A reception robot's head is a ball of two shells, 3 mm thick and 123 mm in outside radius. At three places the rear shell is screwed to the front one, and your part provides the hold. It stays on the front shell when the rear one comes off.

Zero is the point where the M3 screw enters the outer skin of the rear shell. The joint between the shells lies forward of it, by 7.5 mm at the two sides and 12.9 mm at the crown. One design should serve all three. At the sides a longer screw is used, whose tip reaches 11 mm below the skin. The inside is free to a depth of 25 mm.

Assume that a 100 N push on the head may pass through a single one of them. The rear shell comes off for repairs. 300 a year.

One shape fits all three places if it reaches far enough forward for the worst of them, the crown. The lug is 24 × 40 mm, from 31 mm ahead of the screw to 9 mm behind it. At the crown, 18 mm still lies under the front shell, where it is bonded: 100 N over 24 × 18 mm is 0.23 MPa. That is for a push along the shell. A push square to it acts at the screw, 22 mm from the middle of the bond, and its 2200 N mm add 1.7 MPa at the bond's edge. The 1.9 MPa in all is still well within what a methacrylate adhesive holds.

The outer face is part of a ball of 119.85 mm radius, 0.15 mm inside the shells for glue. The back is flat, 13 mm below the skin, which leaves 9.9 mm of thickness at the screw.

A 4 mm hole holds a short M3 metal insert, since the screw is undone for repairs. It goes right through, so the longer side screws have room.

PETG, printed on the flat back, gives the curved face without a mould or supports.

The model, in FreeCAD:

```python
"""Head lug. Bonded in the front half, it reaches under the back half; its origin is where its screw enters the skin."""

import FreeCAD as App
import Part
from FreeCAD import Vector

BOND = 0.15  # glue line behind the formed walls
HEAD_R = 123
HEAD_WALL = 3
HEAD_LUG = (24, 40, 13)


def ball(r):
    """A sphere whose poles and seam lie clear of the face."""
    return Part.makeSphere(r).rotated(Vector(0, 0, 0), Vector(1, 0, 0), -90)


width, length, depth = HEAD_LUG
part = Part.makeBox(width, length, depth, Vector(-width / 2, 9 - length, -depth))
part = part.makeFillet(4, [e for e in part.Edges if abs(e.Length - depth) < 1e-6])
part = part.cut(Part.makeCylinder(2, depth + 2, Vector(0, 0, -depth - 1)))
part = part.common(ball(HEAD_R - HEAD_WALL - BOND).translated(Vector(0, 0, -HEAD_R)))

result = part
Part.show(result)
```
